Fumes from the cutting bed are drawn into a square duct behind it and leave on the left at 1,000 m³/h, through a port of 16,970 mm². The duct's bottom and back are designed. We need its front and top, including the air inlets.

Positions in mm, x from the left wall, y from the front, z from the floor:
- the bottom sheet's upper face is at z = 534.2, and the back sheet's inner face at y = 1,278.8
- the duct runs from the left skin at x = 1.5 to a bulkhead at x = 1,798.5
- on its way it passes an opening in another bulkhead, from y = 1,093.8 to 1,280.2 and up to z = 719.4

The bed's slats cover x = 280 to 1,680. With the bed raised, its frame hangs down to z = 718. Inlets shouldn't choke the port, and should keep larger scraps out. Quantity: 300 a year.

Front and top are one sheet with a single bend, 1,797 mm long. With the L-shaped bottom and back it closes into a square duct of 186 mm, which slides through the bulkhead's opening. Its free edges butt against the other two walls and are welded there.

Air enters through 24 upright slots, 110 x 12 mm, at 60 mm pitch. They spread the suction over nearly the whole width of the slats, from x = 284 to 1,676. They lie between z = 571 and 681, below the raised bed's frame.

Each slot has 1,290 mm², so together they have 30,900 mm², 1.8 times the port. The air passes them at 0.278 / 0.0309 = 9 m/s. A scrap wider than 12 mm gets in only edge-on.

The sheet is 1.2 mm DC01, laser-cut and folded. It carries only itself and a little suction, and the bend stiffens it between the bulkheads. It is powder-coated after welding.

CAD program (build123d, mm):

```python
"""Duct front."""

from functools import cache
from build123d import *

RIGHT = (1, 0, 0)
BACK = (0, 1, 0)
UP = (0, 0, 1)
CENTRE = [(0, 0)]
WIDTH = 1960
MID = WIDTH / 2
T = 1.5  # sheet steel; every bend has an inside radius of one thickness
LINING = 1.2  # thickness of the duct's sheets
BULKHEAD_X = 160
DUCT = 186


def row(pitch, count):
    return [(k - (count - 1) / 2) * pitch for k in range(count)]


def slots(length, width, spots=CENTRE, angle=0):
    with BuildSketch() as sketch:
        with Locations(*spots):
            SlotOverall(length, width, rotation=angle)
    return sketch.sketch


def outline(*corners):
    """A polygon; a corner (u, v, radius) is rounded."""
    points = [corner[:2] for corner in corners]
    clockwise = sum(a[0] * b[1] - a[1] * b[0] for a, b in zip(points, points[1:] + points[:1])) < 0
    with BuildSketch() as sketch:
        Polygon(*(points[::-1] if clockwise else points), align=None)
        for u, v, radius in (corner for corner in corners if len(corner) == 3):
            fillet(sketch.vertices().sort_by_distance((u, v, 0))[0], radius)
    return sketch.sketch


def folded(*points, t=T):
    """The section of a bent sheet. The points follow one face, and the metal lies to their left."""
    path = [Vector(*point) for point in points]
    normals = [Vector(0, 0, 1).cross(b - a).normalized() for a, b in zip(path, path[1:])]
    near, far = [points[0]], [tuple(path[0] + normals[0] * t)[:2]]
    for corner, before, after in zip(path[1:], normals, normals[1:]):
        other = corner + (before + after) * (t / (1 + before.dot(after)))
        turns_left = before.cross(after).Z > 0
        near.append((corner.X, corner.Y, 2 * t if turns_left else t))
        far.append((other.X, other.Y, t if turns_left else 2 * t))
    return outline(*near, points[-1], tuple(path[-1] + normals[-1] * t)[:2], *far[::-1])


def pad(sketch, start, end, axis="Z", mode=Mode.ADD):
    """Extrudes a sketch from start to end. Its coordinates are x, y along Z; y, z along X; x, z along Y."""
    plane, way = {"X": (Plane.YZ.offset(start), RIGHT), "Y": (Plane.XZ.offset(-start), BACK), "Z": (Plane.XY.offset(start), UP)}[axis]
    extrude(plane * sketch, amount=end - start, dir=way, mode=mode)


def cut(sketch, start, end, axis="Z"):
    pad(sketch, start, end, axis, Mode.SUBTRACT)


@cache
def make_duct_front():
    """Front and top of the suction duct, slotted along the back of the bed.

    Its origin is the middle of the duct's section, at x = 980, y = 1187 and z = 626 from the left wall, the front and the floor."""
    half = DUCT / 2
    with BuildPart() as part:
        pad(folded((half - LINING, half), (-half, half), (-half, LINING - half), t=LINING), T - MID, MID - BULKHEAD_X - T, "X")
        cut(slots(110, 12, [(x, 0) for x in row(60, 24)], 90), -half, LINING - half, "Y")
    return part.part


result = make_duct_front()
```
